This piece fixes a drone's motor unit to the end of its arm tube. Motor axis and tube axis cross at the datum; x runs outward, z up.

- The 35 mm tube lies along x and ends at x = 34.
- The motor unit has a flat underside at z = 20.5, 54 mm wide, with M3 threads at x = -20 and 28, y = ±23.5.
- Its wires rise out of the tube through an opening 18 mm long and 20 mm wide, centred on x = 25.
- A lamp closes the outer end at x = 42 with a spigot 34.8 mm across and 7 mm long. Two 2.2 mm tapping screws hold it from the sides at x = 38.5, z = 0.
- Below, a spray nozzle's bracket straddles a 16 mm width, with M4 cross screws at x = -14 and 8, z = -26.

Rotor thrust is 150 N upward, with 5.7 N m about the motor axis. Expect vibration and spray mist. Yearly need: 1,200.

Nearly everything here is one section carried along the tube, so I extrude it in 6063-T6 and saw it 85 mm long. At 1,200 a year the die saves milling the bore and both flanks of every piece.

The section is a ring of 41 mm outside and 35.1 mm bore. A 3 mm flange on top is 54 mm wide, to match the motor unit. Thrust puts up to 44 N on each of its four screws.

Two jaws hang below, 16 mm wide together, with a 2 mm slit between them. Three M4 screws close them. The near jaw is drilled 4.5 mm and the far one is threaded, so no nuts are needed, and two of the screws also hold the nozzle's bracket.

Milling then adds the wire window, the screw holes and two slots in each flank, and cuts the jaws off beyond x = 18. A rivet hole at x = -5 lets the clamp be pinned to the tube, so it cannot creep.

The model, in FreeCAD:

```python
"""Motor clamp."""

import math

import FreeCAD as App
import Part
from FreeCAD import Vector

CLEAR = {3: 3.4, 4: 4.5, 5: 5.5, 6: 6.6}
RIVET_HOLE = 3.3
SOCKET_D = 35.1
CLAMP_FROM, CLAMP_TO, CLAMP_D = -43, 42, 41
CLAMP_TOP, CLAMP_FLANGE_T = 20.5, 3
JAW_W, JAW_DROP, JAW_TO, CLAMP_SLIT = 16, 33, 18, 2
JAW_SCREWS_X, JAW_SCREW_Z = (-36, -14, 8), -26
CLAMP_SLOTS_X, CLAMP_SLOT = (-27, 17), (11, 5)
CLAMP_RIVET_X = -5
WIRE_WINDOW_X, WIRE_WINDOW = 25, (18, 20, 5)
BOX_W = 54
FLANGE_SCREWS = [(x, y) for x in (-20, 28) for y in (-23.5, 23.5)]
LENS_SCREW_Z = -3.5
LENS_SCREW_HOLE = 2.4


def rods(places, d, length, direction):
    """Round bodies along a direction, to be taken away as holes."""
    return [Part.makeCylinder(d / 2, length, place, direction) for place in places]


def corner(center, start, end):
    """Rounding arc of less than half a turn."""
    middle = (start - center) + (end - center)
    middle.normalize()
    return Part.Arc(start, center + middle * (start - center).Length, end).toShape()


def line(start, end):
    return Part.LineSegment(start, end).toShape()


def motor_clamp_section():
    r = 1  # rounding of the corners
    ring = CLAMP_D / 2
    flange = BOX_W / 2
    under = CLAMP_TOP - CLAMP_FLANGE_T
    neck = 30 / 2
    jaw = JAW_W / 2

    # centres of the roundings where the neck and the jaw meet the ring
    neck_c = Vector(neck + r, math.sqrt((ring + r) ** 2 - (neck + r) ** 2), 0)
    jaw_c = Vector(jaw + r, -math.sqrt((ring + r) ** 2 - (jaw + r) ** 2), 0)
    ring_top = neck_c * (ring / (ring + r))
    ring_bottom = jaw_c * (ring / (ring + r))

    top = Vector(flange - r, CLAMP_TOP, 0)
    tip_top = Vector(flange, CLAMP_TOP - r, 0)
    tip_bottom = Vector(flange, under + r, 0)
    under_out = Vector(flange - r, under, 0)
    under_in = Vector(neck + r, under, 0)
    neck_top = Vector(neck, under - r, 0)
    neck_bottom = Vector(neck, neck_c.y, 0)
    jaw_top = Vector(jaw, jaw_c.y, 0)
    jaw_bottom = Vector(jaw, -JAW_DROP + r, 0)
    bottom = Vector(jaw - r, -JAW_DROP, 0)

    # right half from the top down, then the left half back up
    half = [
        corner(Vector(flange - r, CLAMP_TOP - r, 0), top, tip_top),
        line(tip_top, tip_bottom),
        corner(Vector(flange - r, under + r, 0), tip_bottom, under_out),
        line(under_out, under_in),
        corner(Vector(neck + r, under - r, 0), under_in, neck_top),
        line(neck_top, neck_bottom),
        corner(neck_c, neck_bottom, ring_top),
        Part.Arc(ring_top, Vector(ring, 0, 0), ring_bottom).toShape(),
        corner(jaw_c, ring_bottom, jaw_top),
        line(jaw_top, jaw_bottom),
        corner(Vector(jaw - r, -JAW_DROP + r, 0), jaw_bottom, bottom),
    ]
    other_half = [e.mirror(Vector(0, 0, 0), Vector(1, 0, 0)) for e in reversed(half)]
    bottom_line = line(bottom, Vector(-bottom.x, bottom.y, 0))
    top_line = line(Vector(-top.x, top.y, 0), top)
    outline = Part.Wire(half + [bottom_line] + other_half + [top_line])
    socket = Part.Wire(Part.makeCircle(SOCKET_D / 2))
    return Part.Face(outline).cut(Part.Face(socket)).Faces[0]


def upright_slot(x):
    """Slot in the XZ plane, cut through both sides of the clamp."""
    length, width = CLAMP_SLOT
    w = width / 2
    h = length / 2 - w
    y = -BOX_W
    a, b = Vector(x + w, y, -h), Vector(x + w, y, h)
    c, d = Vector(x - w, y, h), Vector(x - w, y, -h)
    outline = Part.Wire([
        line(a, b),
        Part.Arc(b, Vector(x, y, h + w), c).toShape(),
        line(c, d),
        Part.Arc(d, Vector(x, y, -h - w), a).toShape(),
    ])
    return Part.Face(outline).extrude(Vector(0, 2 * BOX_W, 0))


# section x runs along Y, section y along Z
section = motor_clamp_section()
section.Placement = App.Placement(
    Vector(CLAMP_FROM, 0, 0), App.Rotation(Vector(1, 1, 1), 120)
)
clamp = section.extrude(Vector(CLAMP_TO - CLAMP_FROM, 0, 0))

slit = Part.makeBox(
    -2 * CLAMP_FROM, CLAMP_SLIT, JAW_DROP,
    Vector(CLAMP_FROM, -CLAMP_SLIT / 2, -JAW_DROP),
)
clamp = clamp.cut(slit).removeSplitter()

jaw_end = Part.makeBox(
    CLAMP_TO, BOX_W, JAW_DROP,
    Vector(JAW_TO, -BOX_W / 2, -CLAMP_D / 2 - JAW_DROP),
)
clamp = clamp.cut(jaw_end).removeSplitter()

window_l, window_w, window_r = WIRE_WINDOW
window = Part.makeBox(
    window_l, window_w, CLAMP_TOP,
    Vector(WIRE_WINDOW_X - window_l / 2, -window_w / 2, 0),
)
window = window.makeFillet(
    window_r, [e for e in window.Edges if e.BoundBox.ZLength > CLAMP_TOP / 2]
)
clamp = clamp.cut(window).removeSplitter()

side_holes = [upright_slot(x) for x in CLAMP_SLOTS_X]
side_holes += rods(
    [Vector(CLAMP_RIVET_X, -BOX_W, 0)], RIVET_HOLE, 2 * BOX_W, Vector(0, 1, 0)
)
side_holes += rods(
    [Vector(CLAMP_TO + LENS_SCREW_Z, -BOX_W, 0)],
    LENS_SCREW_HOLE, 2 * BOX_W, Vector(0, 1, 0),
)
clamp = clamp.cut(side_holes).removeSplitter()

jaw_screws = [Vector(x, 0, JAW_SCREW_Z) for x in JAW_SCREWS_X]
clamp = clamp.cut(rods(jaw_screws, CLEAR[4], JAW_W, Vector(0, -1, 0)))
clamp = clamp.cut(rods(jaw_screws, 4, JAW_W, Vector(0, 1, 0)))
flange_screws = [Vector(x, y, 0) for x, y in FLANGE_SCREWS]
clamp = clamp.cut(rods(flange_screws, CLEAR[3], CLAMP_TOP, Vector(0, 0, 1)))

result = clamp.removeSplitter()
Part.show(result)
```
